We want a holder that carries one clockwise motor at the end of a quadcopter's arm and that a pupil can pull off by hand. Datum: motor axis, x outward, z from the floor, mm.

- Motor: 7 across, z 3.4 to 23.4. Two 0.5 leads turn under it and rise at x −3.85.
- Contact board: 3.6 x 5 x 0.8, its lower corner on the −y side cut by 0.9, face toward the arm at x −5.3, centred at z 15.2; two spring pins press on it with 0.8 N each.
- Arm end: x −11.2 to −6.1, 5 wide, from 2.75 above to 3.55 below z 15.6. Three ribs bring its height to 6.6. A barb underneath starts at x −9.6 and reaches z 11.6. Clockwise arms have a notch on the +y side, 1 deep below z 15.6.
- Rubber foot: 3.8 across, through the bottom.
- Cap: lands at z 16.6; 1.4 screw from below at x 7.
- Guard collar: pushed up from below, z 8.7 to 13.6, bore 10.1 with 0.7 degree taper. On its +y and −y sides it has a pocket 3 wide, open below and closed at z 12. Its top is cut away on the −x side for the holder's neck, as a half ellipse 6.9 wide at z 15.6 and down to z 11.1, and on the +x side down to z 13.1 for the screw's head.

Falls put 10 N on the hub. 40,000 a year.

The neck has to stretch over the barb each time a motor is changed, which points to nylon. It's a closed hoop with a 0.7 mm wall that springs oval, and the barb clicks into a rounded window of 2 x 3.6 mm underneath. A rib inside the neck fits only the notch of a clockwise arm, and a dot under the cup marks the direction.

Four ribs grip the can, each 0.045 mm tight, so the bore itself can be roomy and drafted. Two rails guide the leads and back up the contact board, which drops into its slot from above. The slot's floor has one cut corner, so the board seats one way round only. A keel gives the leads room to turn under the motor.

Outside, the cup tapers by 0.7 degrees to match the guard's collar, and two beads, 0.2 mm high, catch in it. An ear at x 7 takes the cap's screw through a 1.6 mm hole. The neck needs a slide along the arm and the beads one on each side, so the mould has three slides.

The part in CadQuery (millimetres):

```python
"""Clockwise pod."""

import math
import cadquery as cq

REACH = 47.5  # centre to rotor axis
SEAM = 15.6  # height at which the shells part
THIN = 0.7  # nylon pieces
PLAY = 0.1  # a side, between mouldings that are laid together
ARM_HALF, ARM_UP, ARM_DOWN, ARM_END = 3.35, 3.6, 4.4, 36.3
SPIGOT_END = 41.4
BARB_AT = 37.9
BARB_WINDOW, BARB_WINDOW_CORNER, BARB_WINDOW_CHAMFER = (2, 3.6), 0.6, 0.4  # along and across the arm; the chamfer is on its outer edge
ARM_KEY, ARM_KEY_DEEP = 0.8, 0.6  # a rib in the neck and a notch in the spigot: on the left for clockwise drives, on the right for the others
CLEAR = 1.6
LONG_SCREW = 5
BOARD = 0.8
PIN = 1.5
PLUNGER = 0.9
PIN_Z, PIN_PITCH = SEAM - BOARD / 2, BOARD + PIN
POD_PLATE = (3.6, 5)
PLATE_KEY = 0.9
BULKHEAD = SPIGOT_END + PLAY - REACH
POD_PLATE_FACE = BULKHEAD + THIN
MOTOR = 7
MOTOR_LONG = 20
MOTOR_TOP = 23.4
MOTOR_CAP = 0.4
MOTOR_UNDER = MOTOR_TOP - MOTOR_LONG
LEAD, LEAD_WAY, LEAD_RISE = 0.5, 2.4, 3.85  # the motor's leads, their channel in the pod, and the radius at which they rise
LEAD_BEND = 3 * LEAD
LEAD_TURN = (LEAD_BEND - LEAD_RISE, MOTOR_UNDER + MOTOR_CAP)  # centre of their half turn under the can
CUP, FLANGE, BORE, BORE_FOOT = 5.15, 6.1, 4.45, 4.2  # radii
CUP_DRAFT = 0.7  # degrees; the guard's collar has the same taper
WAIST, FLANGE_UNDER, FLANGE_TOP, CAP_TOP = 13.6, 14.9, 16.6, 24
LIP, LIP_HIGH = 5.15, 1  # register for the cap
EAR_AT, EAR, EAR_TOP = 7, 3.1, 19.4
EAR_UNDER = EAR_TOP - LONG_SCREW  # the screw's tip ends flush
FLUTES, FLUTE_TOP, TEETH = 14, 6.4, (62, 90, 118)
RIBS, RIB_TOP, RIB_TIGHT = 4, 12.8, 0.045  # they grip the can
BEAD_Z, BEAD, BEAD_LONG, BEAD_WIDE = 10.9, 0.2, 2.2, 2.2  # two beads on the cup catch in the guard's collar
FOOT, FOOT_NECK, FOOT_FLANGE, POD_UNDER = 3.8, 2.85, 5.4, 2.2
FOOT_HOLE, FOOT_FLAT = FOOT - 0.2, 2.1  # the hole squeezes the rubber; a flat turns the foot's notch to the leads
NECK_END = ARM_END + PLAY - REACH
DOT, DOT_HIGH = 1, 0.2  # under the clockwise pods and blades, to pair them


def block(x0, x1, y0, y1, z0, z1):
    return cq.Workplane(origin=(x0, y0, z0)).box(x1 - x0, y1 - y0, z1 - z0, centered=False)


def post(x, y, d, z0, z1, draft=1.0):
    """A round boss or hole, d across at z0, that narrows toward z1."""
    high = abs(z1 - z0)
    cone = cq.Solid.makeCone(d / 2, d / 2 - high * math.tan(math.radians(draft)), high,
                             cq.Vector(x, y, z0), cq.Vector(0, 0, z1 - z0))
    return cq.Workplane(obj=cone)


def turned(points, corners=()):
    """A profile of (radius, z) points turned about z; corners: (point's index, fillet radius)."""
    profile = cq.Sketch().polygon([*points, points[0]])
    for k, radius in corners:
        profile = profile.vertices(cq.selectors.NearestToPointSelector((*points[k], 0))).fillet(radius).reset()
    return cq.Workplane("XZ").placeSketch(profile).revolve(360, (0, 0, 0), (0, 1, 0))


def arm_section(x, inset=0.0):
    """An arm's section: half an ellipse above the seam and another below."""
    half = ARM_HALF - inset
    return (
        cq.Workplane("YZ", origin=(x, 0, 0))
        .moveTo(half, SEAM)
        .ellipseArc(half, ARM_UP - inset, 0, 180)
        .ellipseArc(half, ARM_DOWN - inset, 180, 360)
        .close()
    )


def tube(start, end, inset=0.0):
    return arm_section(start, inset).extrude(end - start)


def plate_outline(size):
    half, high = size[0] / 2, size[1] / 2
    return [(-half, -high), (half - PLATE_KEY, -high), (half, PLATE_KEY - high), (half, high), (-half, high)]


def plate_slot(size, plane):
    """A contact board drops into it from above and stands on its keyed floor."""
    return (
        cq.Workplane(plane)
        .polyline([(u, v if v < 0 else v + 3) for u, v in plate_outline(size)])
        .close()
        .offset2D(PLAY / 2, "intersection")
        .extrude(BOARD + PLAY)
    )


def cup_radius(z):
    return CUP - (FLANGE_UNDER - z) * math.tan(math.radians(CUP_DRAFT))


POD_PLATE_AT = cq.Plane(origin=(POD_PLATE_FACE + BOARD, 0, PIN_Z), xDir=(0, -1, 0), normal=(-1, 0, 0))


def lead_turn(grow=0.0):
    """The room in which the leads turn round under the can."""
    return (
        cq.Workplane("XZ", origin=(LEAD_TURN[0], 0, LEAD_TURN[1]))
        .circle(LEAD_BEND + LEAD / 2 + PLAY + grow)
        .extrude(LEAD_WAY / 2 + grow, both=True)
        .edges("%CIRCLE")
        .fillet(0.3 + grow)
    )


def pod_bore():
    """The room for the motor and the foot; two rails lead the wires down to their turn, and back up the contact board in its slot."""
    top, back = FLANGE_TOP + LIP_HIGH, POD_PLATE_AT.origin.x
    room = turned([(0, 0), (FOOT_HOLE / 2, 0), (FOOT_HOLE / 2, FOOT_NECK), (FOOT_FLANGE / 2 + 0.1, MOTOR_UNDER - 0.2), (FOOT_FLANGE / 2 + 0.1, MOTOR_UNDER),
                   (MOTOR / 2 + 0.1, MOTOR_UNDER), (BORE_FOOT, MOTOR_UNDER + 0.7), (BORE, top), (BORE + 0.05, 20), (0, 20)])
    foot_flat = block(FOOT_FLAT + PLAY, MOTOR, -MOTOR, MOTOR, 0, MOTOR_UNDER)
    rails = (
        cq.Workplane(origin=(0, 0, MOTOR_UNDER))
        .pushPoints([(-MOTOR / 2 - 1.05, side * (LEAD_WAY / 2 + 1)) for side in (1, -1)])
        .rect(2, 2)
        .extrude(top - MOTOR_UNDER, taper=0.5)
    )
    return (
        room.cut(foot_flat)
        .cut(rails)
        .union(lead_turn())
        .union(plate_slot(POD_PLATE, POD_PLATE_AT))
        .union(block(back, -3, -LEAD_WAY / 2 + 0.05, LEAD_WAY / 2 - 0.05, PIN_Z - POD_PLATE[1] / 2 - PLAY / 2, top))
        .union(block(POD_PLATE_FACE - PLAY, -3, -ARM_HALF, ARM_HALF, top, 21))
    )


def neck_room(start, side):
    """For the arm's spigot, with the key on that side, and for the two plungers."""
    inner, high = ARM_HALF - THIN - ARM_KEY_DEEP, (PIN_PITCH + PLUNGER) / 2 + 0.5
    return (
        tube(start, BULKHEAD, THIN)
        .cut(block(NECK_END + 0.3, 0, *sorted((side * inner, side * ARM_HALF)), SEAM - PLAY - ARM_KEY, SEAM - PLAY))
        .union(block(BULKHEAD, POD_PLATE_FACE - PLAY, -PLUNGER, PLUNGER, PIN_Z - high + 0.1, PIN_Z + high))
    )


def beads():
    foot = cup_radius(BEAD_Z) - 0.05
    return (
        cq.Workplane("XZ")
        .moveTo(foot, BEAD_Z + BEAD_LONG / 2)
        .threePointArc((foot + BEAD + 0.05, BEAD_Z), (foot, BEAD_Z - BEAD_LONG / 2))
        .close()
        .revolve(360, (0, 0, 0), (0, 1, 0))
        .intersect(block(-BEAD_WIDE / 2, BEAD_WIDE / 2, -FLANGE, FLANGE, 0, CAP_TOP))
    )


side = 1

body = turned([(0, POD_UNDER), (FOOT / 2 + 0.3, POD_UNDER), (cup_radius(POD_UNDER + 1), POD_UNDER + 1), (CUP, FLANGE_UNDER), (FLANGE, FLANGE_UNDER), (FLANGE, FLANGE_TOP),
               (LIP, FLANGE_TOP), (LIP - 0.1, FLANGE_TOP + LIP_HIGH), (0, FLANGE_TOP + LIP_HIGH)], [(2, 0.9)])
flute = block(-0.6, 0.6, -0.55, 0.55, -5, 0).rotate((0, 0, 0), (0, 1, 0), 1.5).translate((0, 0, FLUTE_TOP)).val()
body = body.cut(
    cq.Workplane().polarArray(CUP + 0.3, 180 / FLUTES, 360, FLUTES).eachpoint(lambda loc: flute.moved(loc))
)
body = body.union(tube(NECK_END, -3))
tooth = block(CUP - 0.3, FLANGE - 0.25, -0.75, 0.75, WAIST, FLANGE_UNDER)
for a in TEETH:
    for way in (1, -1):
        body = body.union(tooth.rotate((0, 0, 0), (0, 0, 1), way * a))
body = body.union(beads())
body = body.union(
    cq.Workplane(origin=(EAR_AT - 1, 0, EAR_UNDER)).slot2D(2 + EAR, EAR).extrude(FLANGE_TOP - EAR_UNDER)
)
body = body.union(lead_turn(0.6))  # keel under the leads' turn
if side > 0:
    body = body.union(post(FOOT / 2 + 1.3, 0, DOT + 0.2, POD_UNDER + 0.7, POD_UNDER + 0.2 - DOT_HIGH, 10))
body = body.cut(pod_bore()).cut(neck_room(NECK_END, side))

# a 0.2 chamfer round the neck's mouth
mouth = cq.Solid.makeLoft(
    [arm_section(NECK_END + x, THIN - 0.2 + x).val() for x in (-0.05, 0.25)], True
)
body = body.cut(cq.Workplane(obj=mouth))

body = body.cut(
    cq.Workplane(origin=(BARB_AT - REACH + BARB_WINDOW[0] / 2, 0, 0))
    .rect(*BARB_WINDOW)
    .extrude(SEAM - ARM_DOWN / 2)
    .edges("|Z")
    .fillet(BARB_WINDOW_CORNER)
)
keel_point = cq.Vertex.makeVertex(NECK_END + THIN, 0, SEAM - ARM_DOWN)
underside = min(body.faces().vals(), key=lambda f: f.distance(keel_point))
body = body.newObject(underside.innerWires()[0].Edges()).chamfer(BARB_WINDOW_CHAMFER)

grip = MOTOR / 2 - RIB_TIGHT
sections = [
    cq.Wire.makePolygon(
        [cq.Vector(face, -wide / 2, z), cq.Vector(BORE + 0.2, -wide / 2, z),
         cq.Vector(BORE + 0.2, wide / 2, z), cq.Vector(face, wide / 2, z)],
        close=True,
    )
    for z, face, wide in ((MOTOR_UNDER - 0.1, grip, THIN + 0.25), (RIB_TOP, grip, THIN), (RIB_TOP + 1.5, BORE, THIN - 0.05))
]
rib = cq.Workplane(obj=cq.Solid.makeLoft(sections, True))
for k in range(RIBS):
    body = body.union(rib.rotate((0, 0, 0), (0, 0, 1), 45 + k * 360 / RIBS))

body = body.cut(
    cq.Workplane(origin=(EAR_AT, 0, EAR_UNDER)).circle(CLEAR / 2).extrude(FLANGE_TOP - EAR_UNDER)
)

result = body
```
